This screw drives a short machine slide over 50 mm. Take the inner face of the motor's mount plate as zero, positive toward the motor.

From the slide's side outward it meets:
- an M6 x 1 nut;
- a set collar, 5 mm bore, from -6 to 0;
- a 5 mm bush from 0 to 5;
- a washer and a ring, then an M5 self-locking nut from 7.5 to 13.7;
- a coupling with a 4 mm reamed bore from 14.5 to 20.5, and a set screw at 17.5.

At the far end a loose washer, 3.2 x 7 x 2 mm, must be fixed with an M3 x 8 screw. Its inner face belongs at -77, where it ends the travel against the nut.

Torque is 0.45 N m running and 0.9 N m at a motor stall; a pupil on the crank can reach 1.4 N m. Thrust reaches 1,300 N then. The slide must not run back when power fails. We build 1,000 a year.

Wear and torque ask for steel, and C45 is strong enough unhardened. The M6 thread is rolled on bright rod of 5.3 mm, which leaves smooth, work-hardened flanks for the nut. Its lead angle is about 3 degrees, so it locks itself.

The journal is turned to 4.97 mm, smaller than the rod, which leaves a shoulder at -6 for the collar. It runs on through the bush, and from 5.5 to 14.3 it carries the M5 thread for the nut.

Beyond that the tip steps down to 3.98 mm, a close fit in the coupling, so that the coupling runs true. A flat 0.5 mm deep takes the set screw. The tip is the weakest place in torsion: 16 x 1.4 N m / (π x 3.98³ mm³) gives 113 MPa before the flat is counted, which C45 carries.

The far end stops at -77 and is tapped M3, 7 mm deep, for the stop screw.

CAD program (FreeCAD, mm):

```python
"""Slide lead screw."""

import FreeCAD as App
import Part
from FreeCAD import Vector

M3_CORE = 2.5
LEAD_IN = 0.3
SLIP = 0.02  # play of a spigot or barrel in its reamed or bored seat
FLAT = 0.5
JOURNAL_D, JOURNAL_END, JOURNAL_STEP, JOURNAL_FLAT = 4.97, 20.5, 14.3, 15
TIP_BORE = 4
SET_COLLAR_L = 6
SCREW_D = 6
THREAD_END = 77
SCREW_CHAMFER = 0.6
STOP_TAP = 7
STOP_DRILL = 8.5


def round_section(points):
    """Half of a turned piece, as (diameter, z)."""
    corners = [Vector(d / 2, 0, z) for d, z in points]
    return Part.Face(Part.makePolygon(corners + corners[:1]))


def journal_profile(d):
    """From the coupling end to the thread's shoulder."""
    tip = TIP_BORE - SLIP
    return [(tip - 2 * LEAD_IN, JOURNAL_END), (tip, JOURNAL_END - LEAD_IN), (tip, JOURNAL_STEP), (JOURNAL_D, JOURNAL_STEP - 0.5), (JOURNAL_D, -SET_COLLAR_L), (d, -SET_COLLAR_L)]


def lead_screw(d, tail):
    section = round_section([(0, JOURNAL_END), *journal_profile(d), *tail, (0, tail[-1][1])])
    screw = section.revolve(Vector(0, 0, 0), Vector(0, 0, 1), 360)
    flat = Part.makeBox(2, d, JOURNAL_END, Vector(TIP_BORE / 2 - FLAT, -d / 2, JOURNAL_FLAT))  # for the coupling's set screw
    return screw.cut(flat)


SCREW_TAIL = [(SCREW_D, SCREW_CHAMFER - THREAD_END), (SCREW_D - 2 * SCREW_CHAMFER, -THREAD_END)]

screw = lead_screw(SCREW_D, SCREW_TAIL)
end = Vector(0, 0, -THREAD_END)
screw = screw.cut(Part.makeCylinder(1.5, STOP_TAP, end))  # M3
screw = screw.cut(Part.makeCylinder(M3_CORE / 2, STOP_DRILL, end))

result = screw
Part.show(result)
```
